Each end of a robot's turning screw drum hangs from the frame on one of these, 400 a year, in sewage with grit. Taking r from the drum's axis toward the frame and z outward from the drum's end, the part lies in a cup with its floor at z = 7, a boss out to r = 19, a 20.1 mm notch through its rim from r = 46 to 48.5 and a cover at z = 18; two M4 screws come through the floor at r = 33 and 42.5, and the frame's face is at r = 101, with four M3 screws at z = -35.5 and -56, 4.7 mm either side of the middle. The drum sweeps up to r = 81, a sonar bracket is screwed on with an M4 at r = 62, z = 15, and the loads are 470 N toward the frame, acting up to 33 mm inside the drum's end, and 11 N m about the axis.

The part has to leave the cup, pass round the drum's end and run back along the frame. I make it a 20 × 8 mm bar with two 45 degree knees. Bending T6 bar this thick on a tight radius could crack it, so the profile is milled from 6061 plate in one plane, with 10 mm radii outside the knees and 5 inside.

The inner face of the lap is at r = 93, which leaves 12 mm to the drum's largest sweep. The outer face at the cup is z = 15, under the cover.

The worst section is at the sonar's M4 hole. There 470 N with a lever of 43.5 mm gives 20,400 / 171 = 120 MPa, under half of 6061-T6's yield. The 11 N m bends the bar across its 20 mm width and adds about 21 MPa. All threads are cut through the full 8 mm. Every arm gets the sonar's hole, so one part serves all four corners.

The part in OpenSCAD (millimetres):

```openscad
// Arm.

$fn = 96;
eps = 0.1;

TRACK = 300;
CREST_R = 81;
CUP_FLOOR_Z = 7;
ARM_LEAN = 45;
ARM_W = 20;
ARM_T = 8;
ARM_TIP = 22;
ARM_FACE_Z = CUP_FLOOR_Z + ARM_T;
// the lap's face from the drum's axis; its start; the first bend
LAP_R = 101;
LAP_Z = -62;
KNEE_Z = -17;
KNEE_R = 10;
LAP_SCREWS = [for (z = [-56, -35.5], across = [-4.7, 4.7]) [across, z]];
ARM_SCREWS = [33, 42.5];
SONAR_Z = 66;
SONAR_R = 31;
SLING_BAR = 5;
SLING_R = (TRACK / 2 - CREST_R + SONAR_Z) * sin(ARM_LEAN) - SONAR_R - SLING_BAR / 2;
CHAMFER = 0.5;

// The area under a double bend, running on past the arm's two ends.
module under_bends(side, knee, top, r) {
    past = 2 * KNEE_R;
    offset(r = r) offset(delta = -r)
        polygon([
            [ARM_TIP - past, top],
            [side - (top - knee), top],
            [side, knee],
            [side, LAP_Z - past],
            [ARM_TIP - past, LAP_Z - past]
        ]);
}

module outer_profile() {
    intersection() {
        under_bends(LAP_R, KNEE_Z, ARM_FACE_Z, KNEE_R);
        translate([ARM_TIP, LAP_Z]) square(2 * LAP_R);
    }
}

module inner_profile() {
    shift = ARM_T * tan(22.5);
    under_bends(LAP_R - ARM_T, KNEE_Z - shift, CUP_FLOOR_Z, KNEE_R - ARM_T + 3);
}

// The outer faces, chamfered at both sides of the arm.
module outer_body() {
    hull() {
        linear_extrude(ARM_W - 2 * CHAMFER, center = true) outer_profile();
        linear_extrude(ARM_W, center = true) offset(delta = -CHAMFER) outer_profile();
    }
}

// The hollow under the arm, flared at both sides to chamfer the inner edges.
module inner_cut() {
    linear_extrude(ARM_W, center = true) inner_profile();
    for (side = [0, 1])
        mirror([0, 0, side])
            hull() {
                translate([0, 0, ARM_W / 2 - CHAMFER])
                    linear_extrude(eps) inner_profile();
                translate([0, 0, ARM_W / 2 + eps])
                    linear_extrude(eps) offset(delta = CHAMFER + eps) inner_profile();
            }
}

// A hole down from z = 0 through the arm's thickness, and on by `past`.
module bore(d, past = eps) {
    translate([0, 0, -ARM_T - past]) cylinder(d = d, h = ARM_T + past + eps);
}

difference() {
    rotate([90, 0, 0])
        difference() {
            outer_body();
            inner_cut();
        }
    for (p = LAP_SCREWS)
        translate([LAP_R, p[0], p[1]]) rotate([0, 90, 0]) bore(3);  // M3
    for (r = ARM_SCREWS)
        translate([r, 0, ARM_FACE_Z]) bore(4);  // M4
    // The sling's hole reaches over the inner bend, where it ends on a small ledge level with the arm's underside.
    translate([SLING_R, 0, ARM_FACE_Z]) bore(4, past = 0.0002);
}
```
